Inside a robot's forearm nine cables and air tubes run from one rotating joint to the next. They have to be gripped halfway, so that the twist of one joint doesn't reach the other.

- Datum: the harness centre, in the plane square to it.
- Grip: a split rubber bush whose groove is Ø48 and 3 mm wide, with lips 3.5 mm wide on both sides and a nose 12 mm wide that must keep it from turning.
- Fixing: two spacer posts, Ø12, with M6 screws, 45 mm to one side of the centre and 50 mm up and down.
- The lines, up to 8 mm thick, have their plugs on and must go in sideways, one by one.
- Edges must not cut rubber or insulation.
- Load: the lines' weight and twist only, some 50 N.
- Closed room, some condensation. Volume: 150 a year.

The lines go in sideways, so the hole has to be open on one side. Everything else lies in one plane, which makes this a flat laser-cut plate with no bends. S235 of 3.04 mm fits the bush's groove.

The hole is 48 mm. A 12 mm gap opens it on the side away from the posts: wide enough for the 8 mm tubes, and the right width for the bush's nose, which then can't turn.

Round the hole the rim is at least 8 mm wide, more than twice the bush's lips. From there the plate widens to 116 mm to reach the two 6.6 mm screw holes, also with 8 mm from hole centre to edge.

The corners of the gap have a 1.5 mm radius, and the plate is tumbled to break its cut edges, as lines and rubber slide over them. Zinc plating keeps off rust from condensation.

CAD program (CadQuery, mm):

```python
"""Harness support."""

import math
import cadquery as cq

M6_CLEAR = 6.6


def both_sides(spots):
    return [(u, side * v) for u, v in spots for side in (1, -1)]


SHEET_T = 3.04
SUPPORT_R = 24
SUPPORT_RIM = 8
SUPPORT_GAP = 12
SUPPORT_SCREWS = both_sides([(45, 50)])


def harness_support():
    (reach, half), r = SUPPORT_SCREWS[0], SUPPORT_R + SUPPORT_RIM
    right, top = reach + SUPPORT_RIM, half + SUPPORT_RIM
    shoulder = reach - 2 * SUPPORT_RIM
    body = (
        cq.Workplane("XY")
        .polyline([(right, -top), (right, top), (shoulder, top), (0, r),
                   (-r, r), (-r, -r), (0, -r), (shoulder, -top)])
        .close()
        .extrude(SHEET_T)
    )
    body = body.edges("|Z").edges("<X").fillet(20)
    body = body.edges("|Z").filter(lambda e: e.Center().x > -1).fillet(SUPPORT_RIM)

    # round opening with its gap to the left
    gap = SUPPORT_GAP / 2
    mouth = -math.sqrt(SUPPORT_R**2 - gap**2)
    opening = (
        cq.Workplane("XY")
        .moveTo(-2 * r, gap)
        .lineTo(mouth, gap)
        .threePointArc((SUPPORT_R, 0), (mouth, -gap))
        .lineTo(-2 * r, -gap)
        .close()
        .extrude(SHEET_T)
    )
    body = body.cut(opening)
    body = body.edges("|Z").filter(lambda e: abs(abs(e.Center().y) - gap) < 0.01).fillet(1.5)

    screws = cq.Workplane("XY").pushPoints(SUPPORT_SCREWS).circle(M6_CLEAR / 2).extrude(SHEET_T)
    return body.cut(screws)


result = harness_support()
```
